A model airplane's left wing has an opening 187 mm long in its trailing edge for a roll control surface that turns 20 degrees each way and meets about 0.01 N m of air load. The wing is 9.2 mm thick at the hinge line at the inner end and 7.7 mm at the outer, its trailing edge runs 32 to 27 mm behind that line, and its own edge stands 0.6 mm ahead of it. The hinge line runs 0.6 mm above the middle of the wing's thickness. Measured from the surface's inner end, three hinges with 2 mm legs, 10 mm long, sit at 24, 103 and 177 mm, and a control horn at 15 mm is fixed from below by two prongs, 9 to 17 mm behind the hinge line, that snap into a 7 x 13 x 0.9 mm plate lying 3.6 mm above its foot; the maker's foam fills no edge under 3 mm, and 3,000 are wanted yearly.

With so little air load, foam alone is stiff enough, and at this thickness two skins of 3 mm would leave hardly any hollow. So it is a solid foam moulding, parted on the mean line, 185 mm long with 1 mm free at each end. It continues the wing's section to a 3.2 mm trailing edge.

The nose begins 0.6 mm behind the hinge line with a 1.6 mm flat, and leans back 15 degrees above and below it. At 20 degrees of throw its corner still clears the wing by about 0.5 mm.

The three hinge holes are 10.3 mm deep with a pointed end and are drilled in a jig, which lines them up better than thin cores would. A slot for the horn's prongs is moulded through the foam, and a recess on top sinks the plate they snap into.

The part in CadQuery (millimetres):

```python
"""Left aileron, drawn at its place in the airplane: x runs out along the left wing from the airplane's middle, y aft from its nose, z up from its belly. The aileron's inner end is at x = 283."""

import math
import cadquery as cq

GAP = 0.1  # glue line round what is set into foam
WING_ROWS = [(200, 213, 67, 373, 62, 10.2, 3.8), (470, 217, 73.5, 346, 69, 9, 3.2)]
TRAILING_EDGE = 3.2  # foam fills no thinner edge
AILERON_X, AILERON_HINGE, AILERON_HORN_X, AILERON_THROW = (283, 468), 0.79, 298, 20
HINGE_D = 2
HINGE_LEG = 10
HINGE_GAP = 1.2
NOSE_LAND = 0.8
HINGE_HOLE, HINGE_POINT = HINGE_LEG + 0.3, 0.3 * HINGE_D
AILERON_HINGES = (307, 386, 460)
AILERON_LIFT = 0.6
HORN_THICK = 1.4
HORN_GRIP, PRONGS, PRONG_BARB = 3.6, (9, 17), 0.35  # two barbed prongs pass through the foam and snap into a back plate
BACK_PLATE = (7, 13)


def wing_point(row, share, side):
    """A point of the upper (1) or lower (-1) face at a share of the chord: a NACA four-digit section with a blunt trailing edge."""
    x, nose_y, nose_z, tail_y, tail_z, thick, camber = row
    chord, c = tail_y - nose_y, share
    half = 0.05 * thick * chord * (0.2969 * math.sqrt(c) - 0.126 * c - 0.3516 * c**2 + 0.2843 * c**3 - 0.1036 * c**4) + c * TRAILING_EDGE / 2
    mean = camber / 100 * chord * (1 - ((c - 0.4) / (0.4 if c < 0.4 else 0.6)) ** 2)
    return cq.Vector(x, nose_y + c * chord, nose_z + c * (tail_z - nose_z) + mean + side * half)


def wing_section(row):
    steps = [k / 12 for k in range(-12, 13)]
    points = [wing_point(row, s * s, 1 if s > 0 else -1) for s in steps]
    return cq.Wire.assembleEdges([cq.Edge.makeSpline(points, parameters=steps), cq.Edge.makeLine(points[-1], points[0])])


def on_wing(x, share, side):
    a, b = (wing_point(row, share, side) for row in WING_ROWS)
    return a + (b - a) * ((x - a.x) / (b.x - a.x))


def inside(x, share):
    return (on_wing(x, share, 1) + on_wing(x, share, -1)) * 0.5 + cq.Vector(0, 0, AILERON_LIFT)


def hinge_frame(origin, along, up):
    along = along.normalized()
    return cq.Plane(origin, along, up - along * along.dot(up))


def slope(a, b):
    return math.degrees(math.atan2(b.z - a.z, b.y - a.y))


# Places of the hinges, the horn and its back plate
x, share = AILERON_HORN_X, AILERON_HINGE
frame = hinge_frame(inside(x, share), inside(x + 1, share) - inside(x, share), cq.Vector(0, 0, 1))
seen = frame.toLocalCoords
place = cq.Location(frame)

front, rear = seen(on_wing(x, share + 0.04, -1)), seen(on_wing(x, share + 0.135, -1))
sole = front.z - front.y * math.tan(math.radians(slope(front, rear)))
horn = place * cq.Location((0, 0, sole), (slope(front, rear), 0, 0))
back_plate = horn * cq.Location((0, sum(PRONGS) / 2, HORN_GRIP))

tilt = slope(seen(inside(x, share)), seen(inside(x, share + 0.1)))
hinges = [place * cq.Location((seen(inside(station, share)).x, 0, 0), (tilt, 0, 0)) for station in AILERON_HINGES]

# All that lies behind the nose of a control surface, which is bevelled from both faces
nose, lean = HINGE_GAP / 2, 30 * math.tan(math.radians(AILERON_THROW - 5))
upper = [(nose, NOSE_LAND), (nose + lean, NOSE_LAND + 30), (70, NOSE_LAND + 30)]
vee = (
    cq.Workplane("YZ", origin=(AILERON_X[0] - AILERON_HORN_X, 0, 0))
    .polyline([*upper, *((y, -z) for y, z in reversed(upper))])
    .close()
    .extrude(AILERON_X[1] - AILERON_X[0])
)

# Slot for the horn's prongs, wider toward the horn
slot_wide, slot_long = HORN_THICK + 2 * GAP, PRONGS[1] - PRONGS[0] + 2 * PRONG_BARB + 2 * GAP
slot_deep = HORN_GRIP + 0.1 + 1
slot_grow = 2 * slot_deep * math.tan(math.radians(8))
prong_slot = (
    cq.Workplane("XY", origin=(0, sum(PRONGS) / 2, -1))
    .rect(slot_wide + slot_grow, slot_long + slot_grow)
    .workplane(offset=slot_deep)
    .rect(slot_wide, slot_long)
    .loft(ruled=True)
)


def plate_outline(grow):
    wide, long = BACK_PLATE
    return cq.Sketch().rect(wide + 2 * grow, long + 2 * grow).vertices().fillet(1.5 + grow)


plate_recess = (
    cq.Workplane("XY")
    .placeSketch(
        plate_outline(GAP),
        plate_outline(GAP + 6 * math.tan(math.radians(10))).moved(cq.Location((0, 0, 6))),
    )
    .loft(ruled=True)
)

# Pointed hole for a hinge's leg
hinge_hole = (
    cq.Workplane("XY")
    .polyline([(0, 0), (HINGE_D / 2, 0), (HINGE_D / 2, HINGE_HOLE), (0, HINGE_HOLE + HINGE_POINT)])
    .close()
    .revolve(360, (0, 0, 0), (0, 1, 0))
)

wing = cq.Workplane(obj=cq.Solid.makeLoft([wing_section(row) for row in WING_ROWS], True))
surface = (
    wing.intersect(cq.Workplane(obj=vee.val().moved(place)))
    .cut(cq.Workplane(obj=prong_slot.val().moved(horn)))
    .cut(cq.Workplane(obj=plate_recess.val().moved(back_plate)))
)
for hinge in hinges:
    surface = surface.cut(cq.Workplane(obj=hinge_hole.val().moved(hinge)))

result = surface
```
